- Joins a carbon tube to the cardan yoke below it, in the telescopic tool shaft of a robot.
- Datum: the yoke's hub face; heights go up.
- Yoke: hub 25 across, with a slot 10 wide and 6 deep. A 9 mm bore goes 2 deeper, and an M6 countersunk screw comes up on the axis.
- Tube: 24 outside, 21 inside, starting 6 above the face.
- Inside the tube, the end of a spline shaft comes down to 4.8 in a crash.
- Torque 47 N m peak, both ways; 5 kN along the shaft when it hits its end buffers.
- The yoke must come off for service.
- Dry hall, 200 a year.

Torque and pull take separate paths. A tenon 9.97 wide slides into the yoke's slot and takes the torque: at 47 N m its half flanks, 11.5 × 5.3 mm, see 47,000 / 11.5 / 61 = 67 MPa. Its 0.03 of play would let the joint rock 0.03 / 11.5 rad = 0.15° at each reversal, so medium retaining compound fills it at assembly; warmed, it lets go for service. The M6 takes the pull, 5,000 N / 20.1 mm² = 249 MPa in the screw. A pilot of 8.98 centres the joint, and the tenon ends 0.2 short of the slot's floor so that the shoulder seats.

The tube is bonded into a seat 25 deep with 0.1 of glue a side. Over π × 24 × 25 mm² the 5 kN gives 2.7 MPa and the torque 2.1 MPa.

The floor lies 4 above the hub face, 0.8 under the spline's lowest point. With tenon and pilot it gives the M6 11.8 mm of thread.

7075 suits the loaded thread and flanks. Pilot, thread and outside are turned together, then the tenon is milled and ground.

The model, in build123d:

```python
"""Tube end. z counts up from the middle of the cardan joint; the yoke's hub face, the brief's datum, is at z = 34."""

import math
from build123d import *

LEAD_IN = 0.5
PILOT_PLAY = 0.02
BOND_GAP = 0.1
YOKE_D = 40
YOKE_END = 34
TENON_SLOT, TENON_PLAY, TENON_DEPTH, TENON_GAP = 10, 0.03, 6, 0.2  # 67 MPa on average on the flanks at 47 N m
TENON_W = TENON_SLOT - TENON_PLAY
TENON_PILOT_D, TENON_PILOT_L = 9, 2
TUBE_D, TUBE_BORE, TUBE_SEAT = 24, 21, 25
TUBE_END_D, TUBE_END_FLOOR, TUBE_END_TOP = 27, 38, 65
UP = (Align.CENTER, Align.CENTER, Align.MIN)
CUT = Mode.SUBTRACT


def outline(points, plane=Plane.XY):
    """A sketch of one closed polygon."""
    with BuildSketch(plane) as sketch:
        with BuildLine():
            Polyline(*points, close=True)
        make_face()
    return sketch.sketch


def spin(points, mode=Mode.ADD):
    """Revolves a half section, given as (diameter, z), about z."""
    revolve(outline([(d / 2, z) for d, z in points], Plane.XZ), Axis.Z, mode=mode)


def barrel(diameter, start, end, places=((0, 0),), mode=Mode.ADD):
    """Cylinders along z."""
    with Locations(*[(x, y, min(start, end)) for x, y in places]):
        Cylinder(diameter / 2, abs(end - start), align=UP, mode=mode)


def bore(diameter, start, end, places=((0, 0),)):
    barrel(diameter, start, end, places, CUT)


def spigot_profile(bore_d, shoulder, tip):
    """A pilot for a bore, from its tip back to the shoulder."""
    diameter = bore_d - PILOT_PLAY
    return [(diameter - 2 * LEAD_IN, tip), (diameter, tip + math.copysign(LEAD_IN, shoulder - tip)), (diameter, shoulder)]


def tenon_flats(start, end):
    """Leaves a tenon along y, a close slip fit in its yoke's slot."""
    with Locations((0, 0, min(start, end))), GridLocations(TENON_W + YOKE_D, 0, 2, 1):
        Box(YOKE_D, YOKE_D, abs(end - start), align=UP, mode=CUT)


TUBE_SEAT_D = TUBE_D + 2 * BOND_GAP
TUBE_FROM = TUBE_END_TOP - TUBE_SEAT
TENON_TIP = YOKE_END - TENON_DEPTH + TENON_GAP
TUBE_END_PROFILE = [*spigot_profile(TENON_PILOT_D, TENON_TIP, TENON_TIP - TENON_PILOT_L), (TUBE_END_D, TENON_TIP), (TUBE_END_D, TUBE_END_TOP)]

with BuildPart() as end:
    spin([(6, TENON_TIP - TENON_PILOT_L), *TUBE_END_PROFILE, (6, TUBE_END_TOP)])
    tenon_flats(TENON_TIP, YOKE_END)
    bore(TUBE_BORE, TUBE_END_FLOOR, TUBE_END_TOP)
    bore(TUBE_SEAT_D, TUBE_FROM, TUBE_END_TOP)

result = end.part
```
